A folding 249 g camera drone needs its upper closure. Datum: x right, y forward, z up from the floor, midway between the rotors.

- The frame's edge lies at z 42, from y -37.6 to 86.3. Half-widths: 24.5 at y 16, 34 at the hinge shoulders from y 35 to 41, 28.1 at y 64, 25.5 at y 81.
- Frame posts with 1.8 mm through-holes: (±22.3, 61), top z 48; (±17.6, -29.6), top z 45.5.
- Front arms fill z 42.3 to 52.1 and turn 110.7° rearward about (±28, 37.5). Stop them there and open, 19.5° ahead of lateral, against up to 85 mN m. Folded, their motor pods, 19.6 mm across, stand at (±32.8, -29).
- Steady their pin heads, 6.4 across, z 52.3 to 53.3.
- Two cameras look forward at x ±16, z 47.4, with 5.4 mm barrels.
- The battery covers the tail wall. A 15 x 4 mm plug stands just inside that wall at z 48, and its blades pass out to the battery.
- An aerial reaches z 51.7 at y 18.5. Blades sweep above z 60 from x ±25 to ±35.
- 50,000 a year.

The shell carries little load but is large, and every gram counts in a 249 g aircraft. I mould it in PC-ABS with a 1 mm wall. A crown of 75 mm radius and a crease down each side stiffen that thin skin.

It draws straight up from the seam. Only the two camera holes, 5.55 mm wide, face forward and need slides.

The arm slots and the plug's notch stay open at the seam, so the tool's halves form them by shutting on each other. Their ends lean 3° for that. The front end of each arm slot is also the open arm's stop. The folded arm stops with its motor pod against the shell's flank, near y -29.

Rings with a 6.7 mm bore hang from the shoulders and leave the pin heads about 0.17 mm a side. Four bosses with 1.3 mm pilots meet the frame's posts, so thread-forming screws enter from below and none shows on top.

The gate sits on a small upright pad over the plug's notch, where the battery hides it.

CAD program (CadQuery, mm):

```python
"""Top shell."""

import math
import cadquery as cq

SIDES = (1, -1)  # right, left
WALL = 1.0
DRAFT = 0.6
SHUT_OFF = 3  # the ends of a notch lean so far, as the tool's halves shut on each other beside it
COVE = WALL / 2  # the radius where walls meet
PLAY = 0.1  # a side, between moulded pieces that slide
RUN = 0.15  # across, a moulded bore on a pin or a bought part
PILOT = 1.3
BOSS = 3.4
HIGH_SEAM = 42
NOSE_Y, NOSE_R, NOSE_DRAFT, NOSE_ROUND = 86.3, 66, 2, 2
TAIL_SEAM = -37.6
WAIST_HALF, WAIST_Y, WAIST_R = 24.5, 16, 800  # at the seam


def waist(y):
    """Half the width of the flanks."""
    return WAIST_HALF - (y - WAIST_Y) ** 2 / (2 * WAIST_R)


CANOPY_ROWS = [
    (-42, waist(-42), 21.9, 14.0, 5.2, 14.4),
    (-20, waist(-20), 22.8, 15.7, 4.9, 17.7),
    (0, waist(0), 23.3, 17.0, 4.6, 19.2),
    (20, waist(20), 23.5, 18.3, 4.3, 19.6),
    (30, waist(30), 23.6, 19.0, 4.2, 19.5),
    (38, 27.2, 26.0, 20.6, 4.5, 19.1),
    (46, 30.0, 28.8, 23.3, 4.4, 18.7),
    (64, 28.1, 27.0, 22.2, 3.9, 17.0),
    (81, 25.5, 24.6, 20.4, 3.3, 14.3),
    (90, 23.9, 23.1, 19.3, 3.0, 12.4),
]
CANOPY_CROWN, CANOPY_EDGE = 75, 3
FRONT_SHOULDER = [(17, 50), (28.6, 48.8), (33.9, 42.8), (34.2, 32.2), (21.5, 22.8), (17, 22.8)]
SHOULDER_CORNER, SHOULDER_EDGE, SHOULDER_DRAFT = 4, 1.8, 2.5
FRONT_CAP = (13.3, 14.5)
HINGE_X = 28
FRONT_HINGE_Y = 37.5
FRONT_SWEEP = 19.5
ARM_TOP, ARM_BOTTOM, ARM_GAP = 6.8, 3.0, 0.3
ARM_DRAFT = 1.5
BEAM_OFFSET = 2.2
BEAM_HALF = 4.25
ARM_STOP_HIGH = 7.8  # the open arm's flank meets the end of its slot this far from the cheek
PIN_HEAD = (6.4, 1.0)
ARM_HIGH = ARM_TOP + ARM_BOTTOM
SLOT_HIGH = ARM_HIGH + 2 * ARM_GAP
NOSE_SCREW, NOSE_TOWER_Z, DECK_SCREW, DECK_POST_Z = (22.3, 61), 48, (17.6, -29.6), 45.5
BOARD_THICK = 1.0
ESC_Z = 45
EYE_BARREL, EYE_BODY = (5.4, 2.4), (6.5, 3.2)
FRONT_EYE = (16, 81.2, 47.4)
PLUG = (15, 4)
PLUG_Z = ESC_Z + BOARD_THICK + PLUG[1] / 2
PLUG_NOTCH = (PLUG[0] + 1.2, PLUG_Z + PLUG[1] / 2 + 0.5)  # in the top shell's tail wall: width at its top, and the level of that
SHELL_GATE = (5, 0.9)
GATE_RIM = 0.3


def tan(degrees):
    return math.tan(math.radians(degrees))


def row_at(rows, station):
    """The sizes at a station, on a smooth curve through the rows that never overshoots them."""
    steps = [b[0] - a[0] for a, b in zip(rows, rows[1:])]
    rates = [[(v - u) / h for u, v in zip(a, b)] for a, b, h in zip(rows, rows[1:], steps)]
    slopes = [rates[0], *([2 * p * q / (p + q) if p * q > 0 else 0 for p, q in zip(a, b)] for a, b in zip(rates, rates[1:])), rates[-1]]
    k = max(i for i in range(len(steps)) if i == 0 or rows[i][0] <= station)
    t, h = (station - rows[k][0]) / steps[k], steps[k]
    return [(1 + 2 * t) * (1 - t) ** 2 * a + t * (1 - t) ** 2 * h * p + t * t * (3 - 2 * t) * b + t * t * (t - 1) * h * q for a, b, p, q in zip(rows[k], rows[k + 1], slopes[k], slopes[k + 1])]


def rows_between(rows, count):
    return [row_at(rows, rows[0][0] + (rows[-1][0] - rows[0][0]) * k / (count - 1)) for k in range(count)]


def crowned(wide, edge, crease, drop, top, crown, corner, inset, low):
    """A section in XY: flanks from y = -low, a round edge, a bevelled band, a crease and a crown; all moved in by inset."""
    sag = crown - math.sqrt(crown**2 - crease**2)
    seam, knee, ridge = cq.Vector(wide, 0), cq.Vector(edge, top - sag - drop), cq.Vector(crease, top - sag)
    flank, band = (cq.Vector((b - a).y, -(b - a).x).normalized() for a, b in ((seam, knee), (knee, ridge)))
    roof = cq.Vector(crease, crown - sag).normalized()
    knee = knee - (flank + band) * (inset / (1 + flank.dot(band)))
    ridge = ridge - (band + roof) * (inset / (1 + band.dot(roof)))
    foot = cq.Vector(knee.x + (knee.y + low) * flank.y / flank.x, -low)
    run = max(corner - inset, 0.4) * math.tan(flank.getAngle(band) / 2)
    start, end = (knee + (p - knee).normalized() * run for p in (foot, ridge))
    right = [[foot, start], [start, knee, end], [end, ridge]]
    left = [[cq.Vector(-p.x, p.y) for p in reversed(points)] for points in reversed(right)]
    arch = [ridge, cq.Vector(0, 2 * (top - inset) - ridge.y), left[0][0]]
    return cq.Wire.assembleEdges([cq.Edge.makeBezier(points) for points in (*right, arch, *left, [left[-1][-1], foot])])


def tapered(width, length, at, start, end, angle=DRAFT):
    """A rectangle, drawn from z = start to z = end and narrowing on the way."""
    plane = cq.Plane((at[0], at[1], start), (1, 0, 0), (0, 0, 1 if end > start else -1))
    return cq.Workplane(plane).rect(width, length).extrude(abs(end - start), taper=angle)


def peg(d, start, end, at=(0, 0), angle=DRAFT):
    """A round boss or bore along z that has the diameter d at its narrow end."""
    high = abs(end - start)
    way = cq.Vector(0, 0, 1 if end > start else -1)
    return cq.Solid.makeCone(d / 2 + high * tan(angle), d / 2, high, cq.Vector(at[0], at[1], start), way)


def shoulder(corners, face, inset):
    """The right shoulder that a hinge lies in, standing on z = 0, under a face that slopes outward."""
    high, slope = face
    plan = cq.Wire.makePolygon([cq.Vector(x, y, -1 - inset) for x, y in corners], close=True)
    plan = plan.fillet2D(SHOULDER_CORNER, [v for v in plan.Vertices() if v.X > HINGE_X])
    outline = plan.offset2D((1 + inset) * tan(SHOULDER_DRAFT) - inset, "intersection")
    above = (
        cq.Workplane(cq.Plane((HINGE_X, 0, high), (1, 0, -tan(slope)), (tan(slope), 0, 1)))
        .workplane(offset=-inset)
        .rect(200, 200)
        .extrude(60)
    )
    return (
        cq.Workplane("XY")
        .newObject(outline)
        .toPending()
        .extrude(2 * high + 4, taper=SHOULDER_DRAFT)
        .cut(above)
        .faces(">Z")
        .edges()
        .filter(lambda e: e.Center().x > corners[0][0] + 2)
        .fillet(SHOULDER_EDGE - inset)
    )


def hull(rows, crown, corner, face, inset):
    """The canopy, drawn upward from its seam: a loft, the round nose and both front shoulders."""
    sections = [
        crowned(*sizes, crown, corner, inset, 2.5 + inset).moved(cq.Location(cq.Plane((0, y, 0), (1, 0, 0), (0, -1, 0))))
        for y, *sizes in rows_between(rows, round((rows[-1][0] - rows[0][0]) / 4))
    ]
    face_cone = peg(2 * (NOSE_R - inset - 40 * tan(NOSE_DRAFT)), -5, 40, (0, NOSE_Y - NOSE_R), NOSE_DRAFT)
    ahead = cq.Workplane("XY").box(80, 30, 40, centered=False).translate((-40, NOSE_Y - 15, -4)).cut(face_cone)
    return (
        cq.Workplane(obj=cq.Solid.makeLoft(sections))
        .cut(ahead)
        .faces(">Y")
        .edges()
        .filter(lambda e: e.Center().z > -2)
        .fillet(NOSE_ROUND - inset)
        .union(shoulder(FRONT_SHOULDER, face, inset).mirror("YZ", union=True))
    )


def canopy_skin(inset):
    tail = cq.Plane((0, TAIL_SEAM + inset, 0), (1, 0, 0), (0, 1, -tan(DRAFT)))
    behind = cq.Workplane(tail).rect(200, 200).extrude(-30)
    return hull(CANOPY_ROWS, CANOPY_CROWN, CANOPY_EDGE, FRONT_CAP, inset).cut(behind).translate((0, 0, HIGH_SEAM))


def arm_slot():
    """The notch that the right front arm swings in. Its front end is the stop of the open arm."""
    flank = BEAM_OFFSET + BEAM_HALF - (ARM_STOP_HIGH - ARM_GAP - ARM_BOTTOM) * tan(ARM_DRAFT)
    stop = flank + ARM_STOP_HIGH * tan(SHUT_OFF) + 0.03
    hinge = cq.Location((HINGE_X, 0, 0), (0, 0, 1), FRONT_SWEEP)
    face = [(hinge * cq.Location((u, stop, 0))).toTuple()[0][:2] for u in (-3.5, 16)]
    # two outlines overlap, so that the bend in the inner side stays sharp
    return (
        cq.Workplane("XY", origin=(0, FRONT_HINGE_Y, HIGH_SEAM - 0.01))
        .polyline([*face, (45, -20), (30.75, -20), (21, -5), (21, 3)])
        .close()
        .extrude(SLOT_HIGH + 0.01, taper=SHUT_OFF)
        .polyline([(40, -20), (25.3, -20), (24.5, -2), (40, -2)])
        .close()
        .extrude(SLOT_HIGH + 0.01, taper=SHUT_OFF)
    )


def pin_socket():
    """The ring in the cover that steadies the head of a hinge pin, webbed to the shoulder's wall."""
    face, at, bore = HIGH_SEAM + SLOT_HIGH, (HINGE_X, FRONT_HINGE_Y), PIN_HEAD[0] + 2 * PLAY
    web = tapered(bore, 4, (HINGE_X + bore / 2, FRONT_HINGE_Y), face + 6, face)
    return cq.Workplane(obj=peg(bore + 2 * WALL, face + 6, face, at)).union(web).cut(peg(bore, face - 1, face + 7, at))


def plug_notch():
    """The way for the battery's plug, open at the seam."""
    (wide, top), low, long = PLUG_NOTCH, HIGH_SEAM - 1, 20
    return tapered(wide + 2 * (top - low) * tan(SHUT_OFF), long, (0, TAIL_SEAM + 3 * WALL - long / 2), low, top, SHUT_OFF)


posts = [
    ((side * px, py), foot)
    for (px, py), foot in ((NOSE_SCREW, NOSE_TOWER_Z), (DECK_SCREW, DECK_POST_Z))
    for side in SIDES
]
x, y, z = FRONT_EYE

eye_pad = tapered(EYE_BODY[0] + 1, 8, (x, y + 3.9), HIGH_SEAM + 16, HIGH_SEAM + 1.5)
room = (
    canopy_skin(WALL)
    .faces("<Y")
    .edges()
    .filter(lambda e: e.Center().z > HIGH_SEAM)
    .fillet(COVE)
)
for at, foot in posts:
    room = room.cut(peg(BOSS, HIGH_SEAM + 20, foot, at))
room = room.cut(pin_socket().mirror("YZ", union=True)).cut(eye_pad.mirror("YZ", union=True))

below = cq.Workplane("XY", origin=(0, 0, HIGH_SEAM)).rect(300, 300).extrude(-20)
shell = canopy_skin(0).cut(room).cut(below)

# an upright pad on the drafted tail wall, on which the gate is cut off flush
wide, high = SHELL_GATE
gate_pad = (
    cq.Workplane("XY")
    .box(wide + 2 * GATE_RIM, WALL / 2, WALL + high + GATE_RIM, centered=(True, False, False))
    .translate((0, TAIL_SEAM, PLUG_NOTCH[1] - WALL))
)
eye_holes = (
    cq.Workplane("XZ", origin=(0, y - 1, 0))
    .pushPoints([(side * x, z) for side in SIDES])
    .circle((EYE_BARREL[0] + RUN) / 2)
    .extrude(-31)
)
shell = shell.union(gate_pad).cut(arm_slot().mirror("YZ", union=True)).cut(plug_notch()).cut(eye_holes)
for at, foot in posts:
    shell = shell.cut(cq.Workplane("XY", origin=(*at, foot)).circle(PILOT / 2).extrude(6))

result = shell
```
